Front shell of an energy meter with Wi-Fi. Millimetres: x right, y up from the middle, z forward from the back.

- Base: 53 x 90, meets the shell at z 6.5; rim 49.6 x 86.6. Barbs at y ±35, 5.4 wide, z 13.6 to 15.6, reach x ±25.6. A wall at x 1 to 2.95, top edge, rises to z 17.8. Sills at the top edge, x -21.95 to 21.8, and the bottom edge, x -21.05 to 20.9, rise to z 11 and shut the shell's open ends under the terminals. Posts 2.4 wide at y 15 and -19.3 carry the front board and reach z 45.8, ahead of it within x ±22.7 to ±24.8. The middle board rests on those at y 15 and on short ones, as wide, at y 25.5.
- Panel window: 46 high, centred; its plate lies in front of z 48.3.
- Terminals, worked from outside: top edge x -21.8 to 0.8 and 3 to 15.1, inward to y 27.6, up to z 24.3; bottom edge x ±20.7 (-22.4 to 22 inward of y -39.7), inward to y -20.9, up to z 27.6. Switch keys: top edge, x 16.7 to 20.9, z 14 to 17.4.
- Boards to hold down: 48.8 wide, 1.6 thick; upper faces z 11 (y ±43.1), 26.2 (y 5.5 to 27.4), 41.4 (y ±27.4). The front one has a notch 2.1 wide at y 20 on each side, in to x ±22.1, to let a rib past.
- Jack 16 x 16.6 at (-13.8, -8.9), reaching z 57.9.
- Lights 1.5 x 1.1: x 6.7 and 8.9 at y 15.6 and 12.5; one at (11.6, -2.3).
- Front film: 48 x 41 x 0.25.

Radio has to pass and mains lies inside, so the shell is injection moulded in PC-ABS V0, with 1.5 mm walls and 0.5° of draft.

Its profile steps up from two terminal decks to a nose 45.0 to 45.2 mm high, which clears the 46 mm panel window. The front lies at z 58, just ahead of the jack.

The terminal bays are open toward the base, so the shell drops over blocks already soldered to their board. Four windows, 6 x 2.4 mm, take the barbs; they are the only features that need side slides.

Ribs 1.1 mm thick at the tip, and through their draft up to 1.6 mm at the front, run down the side walls and end at the three board faces, so closing the shell also secures the boards without screws. They are thick for a 1.5 mm wall and will show as sink marks on the sides.

The front has a 0.25 mm recess that sets the film flush. The openings for jack and lights widen toward the inside, so both find their way in as the cover comes down.

The model, in build123d:

```python
"""Cover."""

from math import copysign
from types import SimpleNamespace
from build123d import *

WIDTH, HEIGHT, DEPTH = 53, 90, 58
WALL, DRAFT, PLAY, EDGE_R = 1.5, 0.5, 0.2, 0.5
RAIL_FACE = 5  # floor of the rail recess
SEAM = RAIL_FACE + WALL
SHOULDER = [(31.2, 43.8), (22.6, 48.3), (22.5, DEPTH)]  # y, z; DIN 43880 nose
UPPER_DECK = [(HEIGHT / 2, 19.3), (39.2, 24.3), (31.4, 24.3)]
LOWER_DECK = [(HEIGHT / 2, 23.6), (40.7, 27.5), (31.4, 27.5)]
LATCH_Y = 35
LATCH_W = 6
LATCH_Z = 13.4
LATCH_H = 2.4
RIB = 1.1
POST_STEPS = (19.8, 21.2, 22.7)  # inner edge of a post where it passes each board
FRONT_RIB_YS, METER_RIB_Y, POWER_RIB_YS = (12.5, -16.8), 20, (40.5, -40.5)
MULLION_Z = 17.8  # between the upper blocks the base's wall rises to meet the cover
OVERLAY_W, OVERLAY_H, OVERLAY_R, OVERLAY_T = 48, 41, 1.3, 0.25
LIGHT_ROWS, LIGHT_PITCH = [(7.8, 15.6), (7.8, 12.5)], 2.2
RADIO_LIGHT = (11.6, -2.3)
LIGHT_W, LIGHT_H, _ = LIGHT_WINDOW = (1.5, 1.1, 0.2)
JACK_AT = (-13.8, -8.9)
JACK_W = 16
JACK_H = 16.6
JACK_WINDOW = (JACK_W + 3 * PLAY, JACK_H + 3 * PLAY, 0.3)
BOARD_T = 1.6
BOARD_GAP = 13.6  # between one board and the next, set by the base's posts
POWER_Z = 9.4
METER_Z = POWER_Z + BOARD_T + BOARD_GAP
FRONT_Z = METER_Z + BOARD_T + BOARD_GAP
POWER_TOP, METER_TOP, FRONT_TOP = (z + BOARD_T for z in (POWER_Z, METER_Z, FRONT_Z))
FRONT_SPAN = (-27.4, 27.4)
DIP_BAY = (14, 21.8, 43.2)  # left, right and inner edge
SIGNAL = SimpleNamespace(name="Signal", k=1, entry=43.2, inward=-1, slot=2.9, wall=0.6, lever=2.7, paddle=3.1, crest=9.2, crest_r=1,
                         pivot=Vector(6.4, 11.4), cam=(3.45, 3), detent=-90, slot_end=11.2,  # cam: arm and angle; detent: way of its tongue
                         length=15.6, throat=2.1, neck=3.5, pins=(10.5, 14.5), pegs=[(2, 8.8), (13.4, 11.2), (12.5, 1.5)],
                         edge=Vector(2.6, 5.2), strip=0.4, band=2.8, window=1.84, foot=9.6, loop=2.3, barb=2, preload=5)  # spring
MAINS = SimpleNamespace(name="Mains", k=1.25, entry=-44.9, inward=1, slot=4.3, wall=1.1, lever=3.9, paddle=4.5, crest=14, crest_r=5,
                        pivot=Vector(11, 14.25), cam=(5.6, 9), detent=0, slot_end=20.4,
                        length=24, throat=3.1, neck=4.4, pins=(16, 22), pegs=[(4, 11.2), (22.2, 13.6), (19, 2)],
                        edge=Vector(8.05, 6.3), strip=0.5, band=8, window=3.2, foot=11.9, loop=2.8, barb=2.2, preload=3.5)
SIGNAL_PITCH = SIGNAL.slot + SIGNAL.wall
MAINS_PITCH = 11.5
PLATE_T = 1.5
CT_XS = [-18.8 + n * SIGNAL_PITCH for n in range(6)]
BUS_XS = [6 + n * SIGNAL_PITCH for n in range(3)]
MAINS_XS = [(n - 1.5) * MAINS_PITCH - (PLATE_T - MAINS.wall) / 2 for n in range(4)]
POLE_H = 13.3
DETENT_GIVE = 0.35
SIDES = (-1, 1)
FROM_EDGE = (Align.CENTER, Align.MIN)


def corners(x0, x1, y0, y1):
    (x0, x1), (y0, y1) = sorted((x0, x1)), sorted((y0, y1))
    return [(x0, y0), (x1, y0), (x1, y1), (x0, y1)]


def cover_form(inset):
    """The stepped form of the cover: its outside, or with an inset its hollow."""
    upper = [(HEIGHT / 2, 0), *UPPER_DECK, *SHOULDER]
    lower = [(-y, z) for y, z in [(HEIGHT / 2, 0), *LOWER_DECK, *SHOULDER]]
    with BuildPart() as form:
        with BuildSketch(Plane.YZ):
            Polygon(*upper, *reversed(lower), align=None)
            if inset:
                offset(amount=-inset, kind=Kind.INTERSECTION)
        extrude(amount=WIDTH, both=True)
        with BuildSketch(Plane.XY.offset(SEAM)):
            Rectangle(WIDTH - 2 * inset, HEIGHT - 2 * inset)
        extrude(amount=DEPTH, taper=DRAFT, mode=Mode.INTERSECT)
        if not inset:
            fillet(form.edges().filter_by(lambda e: e.center().Z > SEAM + 1 and not e.is_interior), EDGE_R)
    return form.part


def bay(t, first, last):
    """Left, right and inner edge of the cover's opening for a terminal block."""
    ends = first - t.inward * (t.slot / 2 + t.wall + DETENT_GIVE), last + t.inward * (t.slot / 2 + PLATE_T + PLAY)
    return *sorted(ends), t.entry + t.inward * t.length


BAYS = [bay(SIGNAL, CT_XS[-1], CT_XS[0]), bay(SIGNAL, BUS_XS[-1], BUS_XS[0]), bay(MAINS, MAINS_XS[0], MAINS_XS[-1]), DIP_BAY]
MULLION = BAYS[0][1], BAYS[1][0]


def cover_bays():
    """The rooms that the terminal blocks and the bus switch take out of the cover, open to the seam."""
    with BuildPart() as bays:
        for left, right, inner in BAYS:
            top = POWER_TOP + POLE_H * (SIGNAL if inner > 0 else MAINS).k + PLAY / 2
            with BuildSketch(Plane.XY.offset(top)):
                Polygon(*corners(left, right, inner, copysign(HEIGHT / 2 + 1, inner)), align=None)
            extrude(amount=RAIL_FACE - top, taper=-DRAFT)
    return bays.part


with BuildPart() as ribs:  # they keep the boards on their seats
    for z, ys in ((FRONT_TOP, FRONT_RIB_YS), (METER_TOP, [METER_RIB_Y]), (POWER_TOP, POWER_RIB_YS)):
        with BuildSketch(Plane.XY.offset(z)):
            for side in SIDES:
                for y in ys:
                    Polygon(*corners(side * POST_STEPS[2], side * WIDTH / 2, y - RIB / 2, y + RIB / 2), align=None)
        extrude(amount=DEPTH - z, taper=-DRAFT)
    with BuildSketch(Plane.XY.offset(MULLION_Z)):  # web under the strip between the upper blocks
        Polygon(*corners(MULLION[0] + 2 * PLAY, MULLION[1] - 2 * PLAY, FRONT_SPAN[1] + 3 * PLAY, HEIGHT / 2), align=None)
    extrude(amount=DEPTH - MULLION_Z, taper=-DRAFT)
    add(cover_form(WALL / 2), mode=Mode.INTERSECT)
with BuildPart() as cover:
    add(cover_form(0))
    add(cover_form(WALL), mode=Mode.SUBTRACT)
    add(ribs.part)
    add(cover_bays(), mode=Mode.SUBTRACT)
    with BuildSketch(Plane.XY.offset(MULLION_Z)):
        Polygon(*corners(*MULLION, 0, HEIGHT), align=None)
    extrude(amount=-MULLION_Z, mode=Mode.SUBTRACT)
    with BuildSketch(Plane.YZ):  # latch windows
        with Locations(*[(side * LATCH_Y, LATCH_Z) for side in SIDES]):
            Rectangle(LATCH_W, LATCH_H, align=FROM_EDGE)
    extrude(amount=WIDTH, both=True, mode=Mode.SUBTRACT)
    with BuildSketch(Plane.XY.offset(DEPTH)):  # recess for the overlay
        RectangleRounded(OVERLAY_W + 2 * PLAY, OVERLAY_H + 2 * PLAY, OVERLAY_R + PLAY)
    extrude(amount=-OVERLAY_T, mode=Mode.SUBTRACT)
    with BuildSketch(Plane.XY.offset(DEPTH - WALL / 2)) as openings:  # for the jack and the lights, with a lead-in behind
        with Locations(JACK_AT):
            RectangleRounded(*JACK_WINDOW)
        with Locations(*LIGHT_ROWS):
            Rectangle(LIGHT_PITCH + LIGHT_W + 2 * PLAY, LIGHT_H + 2 * PLAY)
        with Locations(RADIO_LIGHT):
            Rectangle(LIGHT_W + 2 * PLAY, LIGHT_H + 2 * PLAY)
    extrude(amount=WALL / 2, mode=Mode.SUBTRACT)
    extrude(openings.sketch, amount=-WALL / 2, taper=-30, mode=Mode.SUBTRACT)

result = cover.part
```
